This part closes the front of a small servo motor, bolts it to a machine and holds its front bearing; distances run rearward from the machine's mounting face. It needs an 80 mm square flange with a 70 h7 pilot 3 mm high and four M6 bolts on a 90 mm circle on the diagonals, a seat for a 32 mm bearing lying from -1.5 to 7.5 mm, and a seat at 1 mm for a 49.2 mm bearing cap with three M2.5 screws on a 42 mm circle, one at the top; behind it, a frame of 71 mm bore begins at 11.5 mm, its steel core at 13.25 mm, and coil ends reach forward to 9.2 mm. The bearing brings 339 N radially and 150 N forwards, four M4 screws on an 83 mm circle, at 30° from the horizontal, anticlockwise as seen from the rear, and every 90° from there, pull 2 kN each, and 20,000 are needed a year.

Bearing, pilot and frame must share one axis, yet most of the shape is pockets. At 20,000 a year I die-cast it in A380 with 0.5 mm of stock and turn only the faces that locate something.

The bearing bore ends at a shoulder 1.5 mm thick with a 28 mm opening, which stops the outer ring. Around it stands a 49 mm hub, thick enough for the cap's M2.5 threads. A pocket out to 67 mm clears the coil ends and avoids a solid lump. Its sloped foot keeps about 2.8 mm of metal between pocket and front recess, and six ribs, 2.4 mm thick, tie the hub to the rim.

The rear spigot is 70.95 mm across and 1.4 mm long, so it stops 0.35 mm short of the core. The M4 threads run right through the bracket. Their holes are cored from both sides, which leaves little to drill.

The model, in FreeCAD:

```python
"""Front bracket."""

import FreeCAD as App
import Part
from FreeCAD import Vector
from math import cos, hypot, radians, sin, tan

SIZE = 80
FLANGE_T, FLANGE_CORNER_R = 8, 7
HOLLOW_AT, HOLLOW_R, EDGE_R = 24.8, 7, 2.5  # corner hollows that let a key reach the mounting bolts
FRAME_AT = 11.5
STOCK = 0.5  # on the machined faces of the castings
DRAFT = 1.5
CORE_DRAFT = 3
PIN_DRAFT = 2.5
CHAMFER, CAST_R = 0.3, 0.8
PILOT_D, PILOT_H, PILOT_FIT = 70, 3, 0.015
MOUNT_PCD, MOUNT_D, MOUNT_CORE_D = 90, 7, 6
TIE_PCD, TIE_ANGLE, TIE_D = 83, 30, 4
RECESS_D, RECESS_AT = 49.8, 1
FRONT_BEARING = (15, 32, 9)  # 6002, clearance C3: bore, outside, width
FRONT_BEARING_AT = -1.5
HUB_END = FRONT_BEARING_AT + FRONT_BEARING[2]
SEAT_PLAY = 0.01  # H7 seats round the outer rings
CLAMP_PCD = 42
CLAMP_ANGLE = 90
CLAMP_SCREW_D = 2.5
STOP_D, STOP_BORE, STOP_T = 36, 28, 1.5  # the bracket's shoulder behind the outer ring
FRONT_HUB_D, POCKET_AT, POCKET_D = 49, 2, 67
FRONT_SPIGOT_D, FRONT_SPIGOT_L, SPIGOT_PLAY = 71, 1.4, 0.05  # the spigot ends short of the frame's steel core
RIBS, RIB_T, RIB_TOP = 6, 2.4, 6.5
TIE_CORE_D, LOBE_CORE_D, SIDE_CORE_D, SIDE_CORE_AT, CORE_L = 3.1, 5.2, 3.4, (14.3, 36.9), 8.5


def polar(r, angle):
    return r * cos(radians(angle)), r * sin(radians(angle))


def circle_of(d, count, first):
    return [polar(d / 2, first + 360 * k / count) for k in range(count)]


def four_of(x, y):
    return [(x, y), (-y, x), (-x, -y), (y, -x)]


def lean(height, angle):
    """How far a drafted wall moves sideways over its height."""
    return height * tan(radians(angle))


MOUNT_HOLES = circle_of(MOUNT_PCD, 4, 45)
TIE_HOLES = circle_of(TIE_PCD, 4, TIE_ANGLE)
LOBE_CORES = [(y, x) for x, y in TIE_HOLES]
SIDE_CORES = [*four_of(-SIDE_CORE_AT[0], SIDE_CORE_AT[1]), *four_of(*SIDE_CORE_AT)]
CLAMP_HOLES = circle_of(CLAMP_PCD, 3, CLAMP_ANGLE)


def rounded_wire(corners):
    """The closed wire through (point, radius) corners; radius 0 leaves a corner sharp."""
    bends = []
    for k, (corner, radius) in enumerate(corners):
        to_last = (corners[k - 1][0] - corner).normalize()
        to_next = (corners[(k + 1) % len(corners)][0] - corner).normalize()
        half = to_last.getAngle(to_next) / 2
        reach = radius / tan(half)
        middle = corner + (to_last + to_next).normalize() * (radius / sin(half) - radius)
        bends.append((radius, corner + to_last * reach, middle, corner + to_next * reach))
    edges = []
    for k, (radius, start, middle, end) in enumerate(bends):
        edges.append(Part.LineSegment(bends[k - 1][3], start).toShape())
        if radius:
            edges.append(Part.Arc(start, middle, end).toShape())
    return Part.Wire(edges)


def half_section(*points):
    """The half section of a round piece from its (radius, z) corners; a third number rounds that corner."""
    return Part.Face(rounded_wire([(Vector(r, 0, z), radius[0] if radius else 0) for r, z, *radius in points]))


def revolve(section):
    return section.revolve(Vector(0, 0, 0), Vector(0, 0, 1), 360)


def flange_outline(z, inset=0):
    side = SIZE / 2 - inset
    return rounded_wire([(Vector(x, y, z), FLANGE_CORNER_R - inset) for x, y in four_of(side, side)])


def body_outline(z, inset=0):
    """The square with four hollowed corners that this bracket shares with the frame behind it."""
    side, hollow = SIZE / 2 - inset, HOLLOW_AT - inset
    corners = []
    for first, inner, last in zip(four_of(side, hollow), four_of(hollow, hollow), four_of(hollow, side)):
        corners += [
            (Vector(*first, z), EDGE_R - inset),
            (Vector(*inner, z), HOLLOW_R + inset),
            (Vector(*last, z), EDGE_R - inset),
        ]
    return rounded_wire(corners)


def at(z, points, shape):
    return [shape.translated(Vector(x, y, z)) for x, y in points]


def core_pin(d, length):
    """The room that a tapered, round-ended pin of the die leaves, from its root along -z."""
    return revolve(half_section((0, 0), (d / 2, 0), (d / 2 - lean(length, PIN_DRAFT), -length, CAST_R), (0, -length)))


def drilled(d, depth):
    """A hole from z = 0 upwards, with a chamfered rim."""
    return revolve(half_section((0, 0), (d / 2 + CHAMFER, 0), (d / 2, CHAMFER), (d / 2, depth), (0, depth)))


def front_casting():
    """The front bracket as it leaves the die, which parts at the flange's rear face."""
    back, spigot_end = FRAME_AT + STOCK, FRAME_AT + FRONT_SPIGOT_L
    pilot_r, recess_r, spigot_r = PILOT_D / 2 + STOCK, RECESS_D / 2 - STOCK, FRONT_SPIGOT_D / 2 + STOCK
    hub_r, stop_end, bore_r, floor = FRONT_HUB_D / 2, HUB_END + STOP_T, FRONT_BEARING[1] / 2 - STOCK, RECESS_AT - STOCK
    flange = Part.makeLoft([flange_outline(FLANGE_T), flange_outline(-STOCK, lean(FLANGE_T + STOCK, DRAFT))], True, True)
    body = Part.makeLoft([body_outline(FLANGE_T), body_outline(back, lean(back - FLANGE_T, DRAFT))], True, True)
    # pilot and spigot
    core = revolve(half_section(
        (0, -PILOT_H), (pilot_r, -PILOT_H), (pilot_r + lean(PILOT_H, CORE_DRAFT), -STOCK, CAST_R), (pilot_r + 1.3, -STOCK),
        (spigot_r + 1.2, back), (spigot_r + lean(FRONT_SPIGOT_L, CORE_DRAFT), back, CAST_R), (spigot_r, spigot_end), (0, spigot_end),
    ))
    casting = flange.fuse([body, core]).removeSplitter()
    # recess, bore, the bearing's shoulder and the pocket round the hub
    casting = casting.cut(revolve(half_section(
        (0, -PILOT_H), (recess_r, -PILOT_H), (recess_r - lean(PILOT_H + floor, CORE_DRAFT), floor, CAST_R), (bore_r, floor),
        (bore_r - lean(HUB_END - RECESS_AT, CORE_DRAFT), HUB_END - STOCK, 0.5), (STOP_BORE / 2 + lean(STOP_T + STOCK, 2 * CORE_DRAFT), HUB_END - STOCK),
        (STOP_BORE / 2, stop_end), (STOP_D / 2, stop_end), (STOP_D / 2 + lean(STOP_T, 2 * CORE_DRAFT), HUB_END, CAST_R),
        (hub_r, HUB_END), (hub_r + lean(3, CORE_DRAFT), HUB_END - 3, 1.5), (hub_r + 4, POCKET_AT, 1.5),
        (POCKET_D / 2 - lean(spigot_end - POCKET_AT, DRAFT), POCKET_AT, 1.5), (POCKET_D / 2, spigot_end), (0, spigot_end),
    )))
    # ribs across the pocket, their ends buried in the hub and the wall
    rib_from, top = hub_r - 1, RIB_T / 2
    foot = top + lean(RIB_TOP - RECESS_AT, CORE_DRAFT)
    rib = Part.Face(Part.makePolygon([
        Vector(rib_from, -foot, RECESS_AT), Vector(rib_from, foot, RECESS_AT),
        Vector(rib_from, top, RIB_TOP), Vector(rib_from, -top, RIB_TOP), Vector(rib_from, -foot, RECESS_AT),
    ])).extrude(Vector((POCKET_D - FRONT_HUB_D) / 2 + 2, 0, 0))
    casting = casting.fuse([rib.rotated(Vector(0, 0, 0), Vector(0, 0, 1), 360 * k / RIBS) for k in range(RIBS)])
    # the short edges in the pocket are those where the ribs meet its walls and floor
    rib_roots = [
        e for e in casting.Edges
        if e.Length < 6
        and POCKET_AT - 0.1 < e.CenterOfMass.z < RIB_TOP + 0.1
        and hub_r - 0.5 < hypot(e.CenterOfMass.x, e.CenterOfMass.y) < POCKET_D / 2 + 0.5
    ]
    casting = casting.makeFillet(0.6, rib_roots)
    mount_core = Part.makeCone(MOUNT_CORE_D / 2 + lean(FLANGE_T, CORE_DRAFT), MOUNT_CORE_D / 2, FLANGE_T + STOCK)
    casting = casting.cut(at(-STOCK, MOUNT_HOLES, mount_core))
    # the tie screws' holes are cored from both sides, the lobes from behind
    tie_core = (TIE_CORE_D / 2, TIE_CORE_D / 2 - lean(back / 2, CORE_DRAFT), (back + STOCK) / 2)
    casting = casting.cut(at(-STOCK, TIE_HOLES, Part.makeCone(*tie_core)))
    casting = casting.cut(at(back, TIE_HOLES, Part.makeCone(*tie_core, Vector(0, 0, 0), Vector(0, 0, -1))))
    for cores, d in ((LOBE_CORES, LOBE_CORE_D), (SIDE_CORES, SIDE_CORE_D)):
        casting = casting.cut(at(back, cores, core_pin(d, CORE_L)))
    return casting


pilot_r, recess_r = (PILOT_D - PILOT_FIT) / 2, RECESS_D / 2
seat_r, spigot_r = (FRONT_BEARING[1] + SEAT_PLAY) / 2, (FRONT_SPIGOT_D - SPIGOT_PLAY) / 2
spigot_end = FRAME_AT + FRONT_SPIGOT_L
bracket = front_casting()
# mounting face and pilot
bracket = bracket.cut(revolve(half_section(
    (pilot_r - CHAMFER - 1, -PILOT_H - 1), (pilot_r, CHAMFER - PILOT_H), (pilot_r, 0), (SIZE, 0), (SIZE, -PILOT_H - 1),
)))
mounting_face = next(f for f in bracket.Faces if abs(f.BoundBox.ZMin) < 0.01 and abs(f.BoundBox.ZMax) < 0.01)
bracket = bracket.makeChamfer(CHAMFER, mounting_face.OuterWire.Edges)
# recess, and the bearing's seat up to its shoulder
bracket = bracket.cut(revolve(half_section(
    (0, -PILOT_H), (recess_r + CHAMFER, -PILOT_H), (recess_r, CHAMFER - PILOT_H), (recess_r, RECESS_AT),
    (seat_r + CHAMFER, RECESS_AT), (seat_r, RECESS_AT + CHAMFER), (seat_r, HUB_END), (0, HUB_END),
)))
# spigot for the frame
bracket = bracket.cut(revolve(half_section(
    (0, spigot_end), (spigot_r - CHAMFER, spigot_end), (spigot_r, spigot_end - CHAMFER), (spigot_r, FRAME_AT),
    (SIZE, FRAME_AT), (SIZE, spigot_end + 1), (0, spigot_end + 1),
)))
bracket = bracket.cut(at(0, MOUNT_HOLES, drilled(MOUNT_D, FLANGE_T + 1)))
bracket = bracket.cut(at(0, TIE_HOLES, drilled(TIE_D, FRAME_AT + 1)))
bracket = bracket.cut(at(RECESS_AT, CLAMP_HOLES, Part.makeCylinder(CLAMP_SCREW_D / 2, HUB_END - RECESS_AT)))

result = bracket
Part.show(result)
```
